Design the side wall of a small vacuum chamber; left and right are the same piece, so 400 a year. Datum: the middle of its inner face.

It stands between a front frame and a back wall 255 apart. Roof and floor, each 6 thick with 200 clear between them, butt against its inner face, and its edges end flush with their outsides. All these neighbours are 316 and are welded to it.

Four insulating rails lie on the inner face. Each is held by two M4 screws that reach 4 into the wall, 108 before and behind the middle, at heights of -75, -22, 31 and 84. A loaded shelf puts about 10 N on a rail.

Outside is room pressure, inside vacuum and oxygen plasma. Keep a factor of two on yield. Nothing may leak.

The screws, not the pressure, set the thickness. An M4 thread for 4 mm of screw, with run-out and drill point, makes a hole 7 mm deep. A 6 mm wall would carry the vacuum at about 45 MPa, but the drill would come through and leak. At 10 mm, 3 mm stays behind each hole, and bending falls to 0.4 x 0.101 x 200²/10² = 16 MPa against some 205 for 316.

So the wall is a plain 316 plate, 255 x 212 x 10, laser-cut. The height covers the edges of roof and floor, which makes simple butt and corner joints. The eight blind holes are drilled to a stop in a jig, since their depth is what keeps the wall tight.

The hole pattern is symmetrical front to back, so one piece serves both sides. It is electropolished with the welded chamber, which leaves a smooth surface that gives off little gas.

The model, in CadQuery:

```python
"""Chamber side. z = 0 is the inner face."""

from math import radians, tan
import cadquery as cq

CH_SIZE = 200
CH_DEPTH = 270
FLANGE_T = 15
PLATE_T = 6
SIDE_T = 10
WALL_L = CH_DEPTH - FLANGE_T
CH_OUT_H = CH_SIZE + 2 * PLATE_T
WALL_SCREW_REACH = 4
SHELF_PITCH = 53
SHELF_LOW = -84.5
SHELF_Z = [SHELF_LOW + k * SHELF_PITCH for k in range(4)]
RAIL_SCREW_Y = 108
RAIL_SCREW_Z = 9.5
PITCH = {3: 0.5, 4: 0.7, 5: 0.8, 6: 1}


def tapped(d, reach):
    """Tap drill, and the depths of thread and hole, for a screw that reaches so far in: the thread runs on past the tip, and the drill past the thread."""
    return round(d - PITCH[d], 1), round(reach + 1.7 * PITCH[d], 1), round(reach + 3.4 * PITCH[d], 1)


def tap(d, reach):
    """A tapped blind hole that ends in the drill's point, down from the origin."""
    core, thread, drilled = tapped(d, reach)
    return (
        cq.Workplane("XZ")
        .polyline([
            (0, 0),
            (d / 2, 0),
            (d / 2, -thread),
            (core / 2, -thread),
            (core / 2, -drilled),
            (0, -drilled - core / 2 * tan(radians(20))),
        ])
        .close()
        .revolve(360, (0, 0, 0), (0, 1, 0))
        .val()
    )


SIDE_TAPS = [(x, z + RAIL_SCREW_Z) for z in SHELF_Z for x in (-RAIL_SCREW_Y, RAIL_SCREW_Y)]

hole = tap(4, WALL_SCREW_REACH)

result = (
    cq.Workplane("XY")
    .rect(WALL_L, CH_OUT_H)
    .extrude(-SIDE_T)
    .pushPoints(SIDE_TAPS)
    .eachpoint(lambda loc: hole.moved(loc), combine="cut")
)
```
